A robot's battery box hangs from a 40 mm round frame tube at two places on each side. Two of these identical parts work at each place, one above the tube and one below.

- Datum: the tube's axis, which is horizontal.
- The box's 2 mm thick roof has its top 28 mm below the axis, with 6.6 mm holes 27 mm to either side of it.
- Box and battery weigh 35 kg, shared by two places; with bumps, about 340 N at each.
- The box must not slide or turn on the tube, and the tube must not be drilled or marked.
- Sideways, the robot's skin is 38 mm from the axis. The roof's outer edge is bent up against it: its inner face is 36 mm from the axis, and the flat of the roof ends at 34 mm, where the bend begins.
- Exposed to damp air.
- Make 400 a year.

Two half-shells round the tube grip it without drilling it. Making the upper and lower half alike gives one part, 400 a year.

Each is a 30 mm long block, 68 mm wide, with its flat back 28 mm from the tube's axis, so the lower one sits directly on the box's roof. Its edge stays 2 mm from the roof's upturned edge and reaches just to where the bend begins, so the block can't be any wider. Each half ends 0.5 mm short of the tube's middle. That leaves a 1 mm gap between the pair, so the bolts press on the tube and not on the other half.

The 6.6 mm holes at ±27 mm leave 3.7 mm of metal both toward the bore and toward the outside. Over the tube 8 mm remains. Treated as a beam between the bolts, it sees 340 / 2 × 27 = 4.6 N m, about 14 MPa, on top of what the bolts' tightening causes.

I mill the profile from 6061-T6 with the block on its side, drill it in a jig and anodise it.

The model, in FreeCAD:

```python
"""Tube saddle."""

import FreeCAD as App
import Part
from FreeCAD import Vector

TUBE_D = 40
NODE_GAP = 1
SADDLE_L = 30
SADDLE_W = 68
SADDLE_H = 28
SADDLE_BOLT = 27
CLEAR = {3: 3.4, 4: 4.5, 5: 5.5, 6: 6.6, 8: 9, 12: 13}  # ISO 273 clearance holes

saddle = Part.makeBox(
    SADDLE_L, SADDLE_W, SADDLE_H - NODE_GAP / 2,
    Vector(-SADDLE_L / 2, -SADDLE_W / 2, NODE_GAP / 2),
)
tube = Part.makeCylinder(TUBE_D / 2, SADDLE_L, Vector(0, 0, -SADDLE_L / 2))
tube.rotate(Vector(0, 0, 0), Vector(0, 1, 0), 90)
holes = [
    Part.makeCylinder(CLEAR[6] / 2, SADDLE_H, Vector(0, y, 0))
    for y in (-SADDLE_BOLT, SADDLE_BOLT)
]
saddle = saddle.cut([tube] + holes)

result = saddle
Part.show(result)
```
